This plate closes the left side of a flail mower's head and joins its hood to the engine bed; y runs rearwards and z up from the ground. The hood's outline runs through (-131, 346), (-118, 368), (-46, 333), (36, 409), (168, 409), (292, 295) and (292, 58); the bed, 4.76 mm thick, has its top at z = 267 and 60 mm lips at y = 328 and 620, the front one slotted for this plate, and carries 1300 N and a shaking engine. Bolted on are a rotor bearing at (105, 204), four M10 on a 70 mm square, for a 30 mm shaft neck that enters from below and is set 14 mm down or 18 up; a shaft bearing at (245, 422), two M8 76 mm apart upright, in a 60 mm opening; and a lifting bracket, M10 at (-2, 310) and (86, 310). Yearly need: 200.

The bearings and the bed load this plate mainly in its own plane, so a flat one suffices: 4.76 mm S235, laser-cut, with no folds.

The front follows the hood's outline for welding. Behind, the plate rises to z = 498 round the upper bearing, with its 60 mm opening and two 9 mm holes. The rotor's slot is 32 mm wide and open at the bottom, so the welded rotor goes in with its bearings off. Four 11 mm slots let the bearing travel 14 mm down and 18 up.

Towards the engine a tail runs on under the bed to its rear lip, 55 mm deep. It gives about 250 mm of weld along the bed and a joint at each lip, which resists the engine's rocking far better than a joint at the front lip alone. The tail's rear corner is cut off by 8 mm to clear the bed's bend. Two 9 mm holes near the front edge are spare.

The model, in build123d:

```python
"""Left cheek."""

import math
from build123d import *

SIDES = (1, -1)  # left, right
CUT = Mode.SUBTRACT
PLATE_T = 4.76
FIT_UP = 0.2  # a side, where a laser-cut edge goes over or into a piece that it is welded to
EDGE_BREAK, SMALL_HOLE = 0.3, 12  # sheet that is too large to tumble has its cut edges brushed to a chamfer; in smaller holes only the burr is taken off
FRAME_L = 950
PFL205 = dict(bore=25, outer=52, race=33.7, bolts=76, wide=71, long=95, short=7.5, length=27, hole=60)
HOOD = [(-131, 346), (-118, 368), (-46, 333), (36, 409), (168, 409), (292, 295), (292, 58)]  # lip to rear wall, outer face
SKID_HOLES, CHEEK_LOW, ROTOR_SLOT = [(-57, 217), (-57, 166)], 72, 32
ROTOR_TAKE_UP = (14, 18)
BED_Z = 267
BED_FRONT = 328
BED_REAR = 620
BED_LIP = 60
RAIL_END = 430
RAIL_TOP = 288
BED_UNDER = BED_Z - PLATE_T
BED_LAP, BED_SNIP = 25, 8  # the cheeks run on under the bed to its rear lip; their slots and the bed's meet so far behind its front, and their corners clear its bend
LIFT_PIN = (42, 310)  # the lifting bracket's pin, midway between its two bolts
LIFT_BOLTS = 88
ROTOR = (105, 204)
UCF_BOLTS = 70
JACK = (245, 422)


def polar(r, angle, centre=(0, 0)):
    return centre[0] + r * math.cos(math.radians(angle)), centre[1] + r * math.sin(math.radians(angle))


def pair(centre, spacing):
    return [(centre[0] + s * spacing / 2, centre[1]) for s in SIDES]


def square(centre, side):
    return [(centre[0] + u * side / 2, centre[1] + v * side / 2) for u in SIDES for v in SIDES]


def outline(*corners):
    """A face through corners (u, v), or (u, v, radius) where they are rounded."""
    with BuildSketch() as face:
        Polygon(*[c[:2] for c in corners], align=None)
        for u, v, radius in (c for c in corners if len(c) == 3):
            fillet(face.vertices().sort_by_distance((u, v, 0))[0], radius)
    return face.sketch


def break_edges(sheet, t, size):
    """Chamfers the cut edges on both faces of the sheet that is being built; size 0 leaves it as the laser cuts it."""
    if not size:
        return
    normals = {}
    for face in sheet.faces():
        for edge in face.edges():
            normals.setdefault(edge, []).append(face.normal_at(edge @ 0.5))
    sharp = [edge for edge, both in normals.items() if both[0].dot(both[-1]) < 0.9]
    across = sheet.edges().filter_by(GeomType.LINE).filter_by(lambda edge: abs(edge.length - t) < 0.001)
    holes = sheet.edges().filter_by(GeomType.CIRCLE).filter_by(lambda edge: edge.is_closed and 2 * edge.radius < SMALL_HOLE)
    chamfer([edge for edge in sharp if edge not in across + holes], size)


def pierce(plane, points, d, depth=2 * FRAME_L):
    """Round holes at points of a plane, depth to each side of it."""
    add([Solid.make_cylinder(d / 2, 2 * depth, plane.shift_origin(plane.from_local_coords(p)).offset(-depth)) for p in points], mode=CUT)


def take_up_slots(centres, travel, d):
    for y, z in centres:
        SlotArc(Edge.make_line((y, z - travel[0]), (y, z + travel[1])), d, mode=CUT)


def pfl_bolts(size, centre, turn):
    return [polar(s * size["bolts"] / 2, turn, centre) for s in SIDES]


EAR_TOP = [(186, 445, 30), (225, 498, 15), (HOOD[5][0], 498, 12)]
ROTOR_BOLTS = square(ROTOR, UCF_BOLTS)
JACK_BOLTS = pfl_bolts(PFL205, JACK, 90)


def cheek(top):
    lap, over, rear = BED_FRONT + BED_LAP, BED_Z + 2 * FIT_UP, BED_REAR - PLATE_T
    bearer = [(lap, over), (lap, BED_UNDER), (rear - BED_SNIP, BED_UNDER), (rear, BED_UNDER - BED_SNIP), (rear, BED_Z - BED_LIP)]  # welded to the bed and both its lips
    with BuildPart() as plate:
        with BuildSketch(Plane.YZ):
            add(outline(*HOOD[:4], *top, (HOOD[5][0], RAIL_TOP), (RAIL_END, RAIL_TOP, 15), (RAIL_END, over), *bearer,
                        (HOOD[6][0], BED_Z - BED_LIP, 15), HOOD[6], (215, CHEEK_LOW), (-48, CHEEK_LOW, 80)))
            with Locations((ROTOR[0], 0)):  # the rotor goes in from below, and the outermost flail bolts come out sideways
                SlotCenterToCenter(2 * (ROTOR[1] + ROTOR_TAKE_UP[1]), ROTOR_SLOT, rotation=90, mode=CUT)
            take_up_slots(ROTOR_BOLTS, ROTOR_TAKE_UP, 11)
        extrude(amount=PLATE_T)
        pierce(Plane.YZ, pair(LIFT_PIN, LIFT_BOLTS), 11)
        pierce(Plane.YZ, SKID_HOLES, 9)
    return plate.part


edge = EDGE_BREAK

with BuildPart() as plate:
    add(cheek([(EAR_TOP[0][0] - 3, HOOD[4][1]), *EAR_TOP]))
    pierce(Plane.YZ, [JACK], PFL205["hole"])
    pierce(Plane.YZ, JACK_BOLTS, 9)
    break_edges(plate, PLATE_T, edge)

result = plate.part
```
